- Ties an inspection table to the pedestal of a robot arm, so that the fixture keeps its place to the arm.
- Datum: middle of the table's hole group, on the bar's underside; x runs toward the pedestal.
- Table end: a 50 mm wide steel tube of 3 mm wall, with M6 rivet nuts at (±11, ±16) and places for 6 mm dowels at (0, ±23).
- Pedestal end: the same pattern round x = 170, on a 50 × 60 mm spacer, 20 mm thick, over a 20 mm steel pad with M6 threads.
- Both seats lie in one plane once the spacer is fitted. The dowel holes in tube and pad are reamed at set-up, through the bar.
- The table stands on the floor by itself. The bar takes only the knocks of loading by hand.
- Dry factory hall; screws are driven from above.
- 40 a year.

The bar has to fix a position and carries no weight, so I want a stiff, flat piece with accurate holes. I mill it from 6061 plate, 220 × 60 × 25 mm. That covers both seats and leaves 120 mm free between them.

Each end has four M6 clearance holes, counterbored 13 mm deep. This sinks the heads and leaves 12 mm under them. An M6 × 25 then reaches 13 mm down, right through the rivet nuts, and an M6 × 45 goes through the spacer and 13 mm into the pad.

Screws in clearance holes would let the table creep, so two 6 mm dowels at each end fix it. They stand 46 mm apart, as far as the width allows with 4 mm of wall outside them. Their holes are reamed 0.02 mm under size for a press fit, and go right through so that they guide the reamer into tube and pad. That leaves 5.98 mm there too, which would grip the dowels as hard as the bar does. So the bar comes off again, and the holes in tube and pad are opened to a sliding fit, 6.02 mm, as a dowel may measure up to 6.012 mm, before the dowels are pressed into the bar.

The part in OpenSCAD (millimetres):

```openscad
// Tie bar.

$fn = 96;

CLEAR = 6.6;  // M6
HEAD_D = 10;  // ISO 4762
DOWEL_GRIP = 0.02;  // a dowel is pressed into a hole that is reamed so much under its size
eps = 0.01;

TIE_THICKNESS = 25;
TIE_HOLES = [for (u = [-11, 11], v = [-16, 16]) [u, v]];
TIE_DOWELS = [[0, -23], [0, 23]];  // they fix each table's place to the arm
TIE_SPAN = 170;

module oblong(u0, u1, v0, v1, r) {
    offset(r)
        offset(delta = -r)
            translate([u0, v0])
                square([u1 - u0, v1 - v0]);
}

// Counterbored hole for a cap screw, down from z = 0.
module sunk(sink, depth) {
    translate([0, 0, -depth - eps])
        cylinder(d = CLEAR, h = depth + 2 * eps);
    translate([0, 0, -sink])
        cylinder(d = HEAD_D + 1, h = sink + eps);
}

difference() {
    linear_extrude(TIE_THICKNESS)
        oblong(-25, TIE_SPAN + 25, -30, 30, 2);

    for (end = [0, TIE_SPAN]) {
        for (p = TIE_HOLES)
            translate([end + p[0], p[1], TIE_THICKNESS])
                sunk(13, TIE_THICKNESS);

        // through, to guide the reamer into table and pad
        for (p = TIE_DOWELS)
            translate([end + p[0], p[1], -eps])
                cylinder(d = 6 - DOWEL_GRIP, h = TIE_THICKNESS + 2 * eps);
    }
}
```
